The free end of an 8 mm lead screw runs in a shielded 688 ball bearing (8 x 16 x 5 mm), and this piece holds that bearing in a 20 mm hole through a 9.53 mm plate. The screw gets its direction from its motor's mount 260 mm away, so its axis may miss the hole's by 0.15 mm; the motor takes all thrust, and only a few newtons act sideways. The screw ends 0.5 mm beyond the bearing, nothing may stand more than 6 mm above the plate, and 80 are needed a year.

The hole can't be trusted to lie on the screw's axis, so the cup must float until the screw has placed it. Its body is 19.6 mm in the 20 mm hole. That leaves 0.2 mm all round, which covers the 0.15 mm error and takes the adhesive. The screw itself centres the cup while this sets.

A flange of 24 x 2 mm rests on the plate and fixes the height. The seat is bored to 15.99 mm, a light press for the 16 mm ring, and 5 mm deep, so the bearing ends flush with the flange.

Under the seat a 3 mm lip with a 12 mm bore carries only the outer ring, and lets the screw's end stand through. The cup is turned from aluminium bar with the seat bored in the first set-up. Small chamfers lead in the bearing and the cup.

The part in build123d (millimetres):

```python
"""Bearing cup."""

from build123d import *

BEARING_D, BEARING_W, CUP_D, CUP_FLANGE = 16, 5, 20, 2  # 688


def outline(*corners):
    """A flat face through corners (x, y) or (x, y, radius)."""
    with BuildSketch() as sketch:
        Polygon(*[c[:2] for c in corners], align=None)
        for x, y, radius in (c for c in corners if len(c) > 2):
            fillet(sketch.vertices().sort_by_distance((x, y, 0))[0], radius)
    return sketch.sketch


def chamfered(profile):
    """The (radius, z) corners of a turned profile of (diameter, z) or (diameter, z, chamfer)."""
    points, corners = [Vector(p[0] / 2, p[1]) for p in profile], []
    for k, (p, given) in enumerate(zip(points, profile)):
        beside = (points[k - 1], points[(k + 1) % len(points)])
        corners += [p + (q - p).normalized() * given[2] for q in beside] if len(given) > 2 else [p]
    return [(round(c.X, 4), round(c.Y, 4)) for c in corners]


def spin(profile, mode=Mode.ADD):
    revolve(Plane.XZ * outline(*chamfered(profile)), Axis.Z, mode=mode)


CUP_PROFILE = [(12, -6), (CUP_D - 0.4, -6, 0.5), (CUP_D - 0.4, 0), (CUP_D + 4, 0), (CUP_D + 4, CUP_FLANGE, 0.3),
               (BEARING_D - 0.01, CUP_FLANGE, 0.3), (BEARING_D - 0.01, CUP_FLANGE - BEARING_W), (12, CUP_FLANGE - BEARING_W)]

with BuildPart() as cup:
    spin(CUP_PROFILE)

result = cup.part
```
